Over a 150 W processor, water boils from a porous lining inside a pressed copper shell. The lining must feed the hot centre from the whole surrounding area, lying flat or on edge. Measured from the shell's rim plane, its ceiling is 1.5 mm up and 85.6 mm across at the foot. A central well, 53.4 mm square at its mouth, goes 3 mm deeper with walls leaning 35° from upright. The shell's corners are cut away beyond 31.4 mm from the centre, and one side is cut back to 35.4 mm over a width of 33 mm. Sixteen 5 mm pillars press on the lining in the well, with about 31 N each. Brazing filler runs along the rim at 750 °C. Make 20,000 a year.

All the water ends up here: 150 W boils 150/2,320 = 0.065 g/s. I take copper mesh 200 with 65% pores, which pulls about 2,000 Pa, and make it 0.4 mm thick so that there is enough section to carry the flow inward.

It is one piece, from the field's ceiling down the sloped walls and across the well's floor. A separate patch in the well would leave a gap that the water had to jump. The walls' lean lets a flat blank be pressed to shape and then trimmed.

The edge stays 1.6 mm inside the field's foot. That keeps it off the sloping outer wall and away from the filler. Sintering at 800 °C bonds it to the shell with no filler to block the pores.

The model, in CadQuery:

```python
"""Evaporator wick."""

from math import radians, tan
import cadquery as cq

PLATE_Y = 94
PLATE_T = 0.8
FIELD, FIELD_H, FIELD_R = 85.6, 1.5, 2.5  # across the inside foot of its wall
RELIEF, RELIEF_R = 31.4, 5  # from the centre to the corner reliefs
PEDESTAL, PEDESTAL_H, PEDESTAL_R = 53.4, 3, 3.5
WALL_LEAN, PEDESTAL_BEND = 35, 0.8
RECESS_X = 35.4
RECESS_W = 33
HOT_WICK_T = 0.4
WICK_INSET = 1.6


def field_form(inset, height):
    """The vapour room in plan, drawn in by inset and raised to height."""
    half, relief = FIELD / 2 - inset, RELIEF - inset

    def on_rim(edge):
        return max(abs(edge.Center().x), abs(edge.Center().y)) > half - 0.01

    recess = (
        cq.Workplane("XY", origin=(RECESS_X - inset, 0, 0))
        .box(FIELD, RECESS_W + 2 * inset, height, centered=(False, True, False))
        .edges("|Z and <X")
        .fillet(FIELD_R + inset)
    )
    return (
        cq.Workplane("XY")
        .rect(2 * half, 2 * relief)
        .extrude(height)
        .union(cq.Workplane("XY").rect(2 * relief, 2 * half).extrude(height))
        .edges("|Z")
        .filter(lambda e: not on_rim(e))
        .fillet(RELIEF_R + inset)
        .cut(recess)
        .edges("|Z")
        .filter(on_rim)
        .fillet(FIELD_R - inset)
    )


def chamber_form(skin):
    """All that lies under the evaporator's inner face, grown by skin."""
    grow = skin * tan(radians(90 - WALL_LEAN) / 2)
    foot = FIELD_H + skin
    outline = (
        cq.Sketch()
        .rect(PEDESTAL + 2 * grow, PEDESTAL + 2 * grow)
        .vertices()
        .fillet(PEDESTAL_R + grow)
    )
    pedestal = (
        cq.Workplane("XY", origin=(0, 0, foot))
        .placeSketch(outline)
        .extrude(PEDESTAL_H, taper=WALL_LEAN)
    )
    foot_edges = cq.selectors.BoxSelector(
        (-PEDESTAL, -PEDESTAL, foot - 0.01), (PEDESTAL, PEDESTAL, foot + 0.01)
    )
    return (
        cq.Workplane("XY", origin=(0, 0, foot))
        .rect(1.4 * PLATE_Y, 1.4 * PLATE_Y)
        .extrude(-20)
        .union(pedestal)
        .faces(">Z")
        .edges()
        .fillet(PEDESTAL_BEND + skin)
        .edges(foot_edges)
        .fillet(PEDESTAL_BEND + PLATE_T - skin)
    )


wick = (
    chamber_form(0)
    .cut(chamber_form(-HOT_WICK_T))
    .intersect(field_form(WICK_INSET, 10))
)

result = wick
```
